On the end of a lifting arm, a 3 mm heat shield lies above a gripper's air cylinder, and this part goes between them. Four M6 screws on a 56.5 mm square, centred on the lift's axis, pass through the whole stack and hold the gripper and its payload, rated at 12 kg; an ingot weighs about 4 kg. The cylinder is 75 mm square. The shield has a side arm that carries a cable chain 186 mm from the axis, so it wants support towards that side. When the arm is raised, the stack comes up past the face of a carriage 38 mm from the axis. The place is hot, above a melting furnace. One goes into each of 40 machines a year.

It works as a flat, stiff seat under clamping, so it is a plain plate of 8 mm S235, laser-cut, tumbled and blackened, with no paint to soften between clamped faces.

The carriage sets the width: 72 mm leaves 2 mm of clearance when the arm is up. The other way it is 90 mm long and supports the shield 45 mm out towards its side arm, where the cylinder alone would reach 37.5 mm. Four 6.6 mm holes clear the M6 screws, with 4.4 mm of metal left to the nearer edges. Both directions are symmetrical, so it may be turned over or by half a turn. But the holes lie on a square, so it also goes on turned by a quarter, and that is wrong: it would reach 45 mm towards the carriage, 7 mm past its face. The assembly drawing must show the 90 mm length pointing along the shield's side arm, and the fitter checks this before the arm is first raised.

The part in CadQuery (millimetres):

```python
"""Grip plate."""

import cadquery as cq

CLEAR = {3: 3.4, 4: 4.5, 5: 5.5, 6: 6.6, 8: 9, 10: 11, 12: 13.5, 24: 25}  # clearance holes
GRIP_HOLES = 56.5
GRIP_PLATE = (72, 90, 8)

w, length, t = GRIP_PLATE
result = (
    cq.Workplane("XY")
    .box(w, length, t, centered=(True, True, False))
    .edges("|Z")
    .fillet(4)
    .faces(">Z")
    .workplane(origin=(0, 0, t))
    .rarray(GRIP_HOLES, GRIP_HOLES, 2, 2)
    .hole(CLEAR[6])
)
```
